- Guides a 40 mm ball past a launch wheel and carries the wheel's motor plate. It is turned by hand about its own axis to set spin.
- Datum: barrel axis; lengths count forward from the tilt axis.
- It turns in a 49.08 mm bore that ends at 22 mm. Two M4 screws hold and lock it at 15 mm.
- Balls come from a fixed bend behind, at tilts from 20° down to 30° up. A tongue 12 mm wide on the bend's top leads them over the gap. At 30° up it reaches into the barrel as far as 10 mm, and its top is 21.9 mm above the axis at 6 mm.
- Wheel: 57 mm across, 16 mm wide, centre at 72 mm and 47 mm above the axis.
- Opposite it sits a rubber pad, 16 mm across with an 8 mm barbed stem, its seat 22 mm below the axis.
- M3 screws: motor plate at 56 and 82 mm on the right, a spring at 35.5 mm on top. The spring dips into the bore between 40 and 54 mm.
- Launch thrust: about 25 N.
- 2,000 a year.

The barrel is a bearing, a ball guide and the frame that sets the wheel's distance from the pad, so it has to be round and stiff. I turn it from 6061 tube: 49 mm outside for 0.08 mm of play, and 43 mm inside for the ball. The 3 mm wall holds the M3 threads.

The rear mouth flares by 1.4 mm on the radius over 18 mm, to catch balls at any tilt and to pass the bend's tongue. With the head fully up the tongue clears the lip by 1 mm; a plain 43 mm mouth would foul it by 0.4 mm. A groove 4.2 mm wide and 1 mm deep takes the two M4 screws while the barrel turns. Groove and flare overlap, and the wall there is down to 1.1 mm, one of its two thinnest places.

Milling adds a window 30 mm wide from 40 to 94 mm. It clears the wheel by 7 mm each side and lets the spring in. The pad's flat seat goes 0.5 mm into the floor at its middle; at its two sides it cuts deeper and leaves 1.1 mm of wall, the other thinnest place. A 53 mm ring finishes the muzzle.

CAD program (CadQuery, mm):

```python
"""Barrel."""

import cadquery as cq

GROOVE_AT = 15
GROOVE_W = 4.2
GROOVE_D = 47
BARREL_D, BARREL_BORE, BARREL_L, MUZZLE_D, MUZZLE_L = 49, 43, 104, 53, 8
BARREL_FROM = 6
FLARE = (1.4, 18)
WINDOW = (40, 94, 30, 8)  # from, to, width, corner
WHEEL_AT = 72
WHEEL_UP = 47
PAD_D, PAD_SEAT, PAD_STEM = 16, -22, 8
SPRING_AT = 35.5
PLATE_SCREWS = [(x, -WHEEL_UP) for x in (-10, 16)]
TAP_D, TAP_FROM = 3, 10


def barrel_profile():
    r, m, bore, ring = BARREL_D / 2, MUZZLE_D / 2, BARREL_BORE / 2, BARREL_L - MUZZLE_L
    groove = [(r, GROOVE_AT - GROOVE_W / 2), (GROOVE_D / 2, GROOVE_AT - GROOVE_W / 2), (GROOVE_D / 2, GROOVE_AT + GROOVE_W / 2), (r, GROOVE_AT + GROOVE_W / 2)]
    return [(bore + FLARE[0], BARREL_FROM), (r - 0.3, BARREL_FROM), (r, BARREL_FROM + 0.3), *groove, (r, ring - 2), (m, ring), (m, BARREL_L - 1), (m - 1, BARREL_L), (bore + 1, BARREL_L),
        (bore, BARREL_L - 2), (bore, BARREL_FROM + FLARE[1])]


start, end, width, corner = WINDOW
barrel = cq.Workplane("XZ").polyline(barrel_profile()).close().revolve(360, (0, 0, 0), (0, 1, 0))

window = (
    cq.Workplane("XZ", origin=(0, 0, (start + end) / 2))
    .rect(width, end - start)
    .extrude(-MUZZLE_D)
    .edges("|Y")
    .fillet(corner)
)

pad = cq.Workplane("XZ", origin=(0, 0, WHEEL_AT)).circle(PAD_D / 2).extrude(-PAD_SEAT)
stem = cq.Workplane("XZ", origin=(0, 0, WHEEL_AT)).circle(PAD_STEM / 2).extrude(MUZZLE_D)

spring_tap = (
    cq.Workplane("XZ", origin=(0, TAP_FROM, SPRING_AT))
    .circle(TAP_D / 2)
    .extrude(-(MUZZLE_D - TAP_FROM))
)
plate_taps = (
    cq.Workplane("YZ", origin=(TAP_FROM, 0, 0))
    .pushPoints([(0, WHEEL_AT - x) for x, _ in PLATE_SCREWS])
    .circle(TAP_D / 2)
    .extrude(MUZZLE_D - TAP_FROM)
)

result = barrel.cut(window).cut(pad).cut(stem).cut(spring_tap).cut(plate_taps)
```
